- Takes one test strip at a time from the bottom of a trough and drops it on a track. Strips are 5 x 125 mm, 0.8 to 1.1 thick.
- Datum: the trough's centre line; x in the direction of the pull.
- The trough's outlet is open from x = -5 to 5. Below its lips a fixed floor leaves a passage of 1.4 mm and ends at x = 5.
- End plates, 2 thick and 175 apart inside, have guide slots from x = -17 to 3.
- A drum that stirs the strips keeps them midway between the end plates with two discs, 126.7 apart at their lower rim. It has 0.2 mm of end play each way.
- A solenoid pulls by 10 mm, with 3 N when hot; a spring of 1.2 N returns it. Its 3 mm pin stands upright at x = 26, near mid-length, in a fork 2 mm wide.
- While a strip leaves, the outlet must be shut to the others.
- About 225 strokes an hour, dry; 500 a year.

With so little force to spare, the shutter is one light flat plate. It is 1.2 mm stainless cut by laser, with 0.2 mm of play in the passage.

Its pocket is 6.2 x 128.4 mm. At 126.4 mm it would be too short: a strip that touches a disc could reach 0.35 mm past the pocket's end, or 0.65 mm when the plate has shifted by its own play of 0.3 mm between the end plates, and would then stay lying on the plate. At 128.4 mm the pocket has 0.35 mm to spare even then. At rest it lies under the outlet and takes one strip. After 10 mm, less up to 0.2 mm for the pin's play, all but 0.3 mm of it is past the floor's edge, and the strip tips off and drops. By then the solid plate behind the pocket has closed the outlet. The lip should hold back a second strip on top, since two make at least 1.6 mm and the passage is 1.4. With only 0.2 mm between them, that needs a trial with the thinnest strips.

The pocket's trailing edge is ground to a bevel, 1.5 mm long and 0.5 deep, so it slips under the next strip. The remaining 0.7 mm pushes the strip in the pocket.

The pocket's leading edge is ground to a bevel too, on its underside, 1 mm long and 0.3 deep. This edge runs about 6 mm past the floor's edge, and the plate, by then heavier in front, tips by its play until it rests on that edge. On the way back a square edge would so meet the floor's with no height to spare, and a burr or a slight bow could catch it against a spring of only 1.2 N.

Tongues 10 mm wide run in the end plates. The pin passes through a slot of 3.2 x 5 mm, and the plate has 0.4 mm above and below in the fork. So neither guide loads the other.

The part in build123d (millimetres):

```python
"""Shutter. Its pocket takes one strip and draws it out under the lip, while its back shuts the outlet. The bevel on top slips under the next strip; the one below leads the plate back over the floor's edge.

Drawn where it stands in the machine: the trough's centre line is at x = 140, and the strips lie from y = 0 to 125.
If a sensor on the track then sees no strip go by, drum and shutter make their strokes again.
Its lug floats on the pin in the plunger's nose, by 0.4 up and down and 1 to each side, so that neither bears on the other's guide."""

import math
from typing import NamedTuple
from build123d import *

ADD = Mode.ADD
CUT = Mode.SUBTRACT
PLATE_T = 2
STRIP_Z = 200
STRIP_Y = (0, 125)
STRIP_W = 5
PASSAGE, SHUTTER_T = 1.4, 1.2  # between the cradle's lip and the floor under the shutter, set with a feeler: room for one strip of 0.8 to 1.1, not for two
DRUM_X = 140
DRUM_Z = STRIP_Z + 60
DRUM_D = 70
FEEDER_Y = (-25, 150)  # inner faces of the feeder's two plates
LIP_Z = DRUM_Z - DRUM_D / 2 - SHUTTER_T
SHUTTER_Z, SHUTTER_STROKE = LIP_Z - (PASSAGE + SHUTTER_T) / 2, 10
SOLENOID = (186, 62, SHUTTER_Z + SHUTTER_T / 2)
CLEVIS_PIN = 3
CLEVIS_AT = (SOLENOID[0] - SHUTTER_STROKE - 10, *SOLENOID[1:])


def about(middle, width):
    return middle - width / 2, middle + width / 2


class Via(NamedTuple):
    """A point on the arc between two corners of an outline."""

    u: float
    v: float


def plan(z):
    return Plane.XY.offset(z)


def front(y):
    """x and z, facing the operator."""
    return Plane.XZ.offset(-y)


def sketch(plane, outline, inset=0):
    """The face inside corners (u, v) or (u, v, radius), with an arc through each Via."""
    with BuildSketch(plane) as drawn:
        with BuildLine():
            for a, b, c in zip(outline, [*outline[1:], *outline[:1]], [*outline[2:], *outline[:2]]):
                if isinstance(b, Via):
                    ThreePointArc(a[:2], tuple(b), c[:2])
                elif not isinstance(a, Via):
                    Line(a[:2], b[:2])
        make_face()
        for u, v, r in [c for c in outline if len(c) == 3 and c[2]]:
            fillet(drawn.vertices().sort_by_distance((u, v, 0))[0], r)
        if inset:
            offset(amount=-inset, kind=Kind.INTERSECTION)
    return drawn.sketch


def slab(plane, outline, depth, mode=ADD, taper=0, inset=0):
    """Extrudes an outline; a taper narrows it on the way."""
    face = sketch(plane, outline, inset).face()
    way = plane.z_dir * math.copysign(1, depth)
    extrude(face if face.normal_at().dot(way) > 0 else -face, abs(depth), taper=taper, mode=mode)


def slots(plane, points, length, width, depth, angle=0):
    with BuildSketch(plane) as drawn:
        with Locations(*points):
            SlotOverall(length, width, angle)
    extrude(drawn.sketch, depth, both=True, mode=CUT)


POCKET_Y = (STRIP_Y[0] - 1.7, STRIP_Y[1] + 1.7)  # takes a strip that lies against one of the drum's discs, with all play taken up
SHUTTER_X, TONGUE_W = DRUM_X - 17, 10  # the shutter's left edge; the tongues that guide it in the plates
POCKET_X, POCKET_BEVEL = about(DRUM_X - 2, STRIP_W + 1.2), (1.5, 0.5)
LEAD_BEVEL = (1, 0.3)  # length and depth, under the pocket's leading edge

t, (x, y, _), (near, far), (run, drop) = SHUTTER_T, CLEVIS_AT, FEEDER_Y, POCKET_BEVEL
half = [(SHUTTER_X, PLATE_T + 1), (SHUTTER_X + TONGUE_W, PLATE_T + 1), (SHUTTER_X + TONGUE_W, -0.3), (x - 6, -0.3)]
lug = [(x - 6, y - 7, 2), (x + 4.5, y - 7, 2), (x + 4.5, y + 7, 2), (x - 6, y + 7, 2)]
(left, right), (lead, rise), top = POCKET_X, LEAD_BEVEL, SHUTTER_Z + t
with BuildPart() as shutter:
    slab(plan(SHUTTER_Z), [(u, near - v) for u, v in half] + lug + [(u, far + v) for u, v in reversed(half)], t)
    slab(front(POCKET_Y[1]), [(left, SHUTTER_Z), (right + lead, SHUTTER_Z), (right, SHUTTER_Z + rise), (right, top), (left - run, top), (left, top - drop)], POCKET_Y[1] - POCKET_Y[0], CUT)
    slots(plan(SHUTTER_Z), [(x, y)], CLEVIS_PIN + 2, CLEVIS_PIN + 0.2, t, 90)

result = shutter.part
```
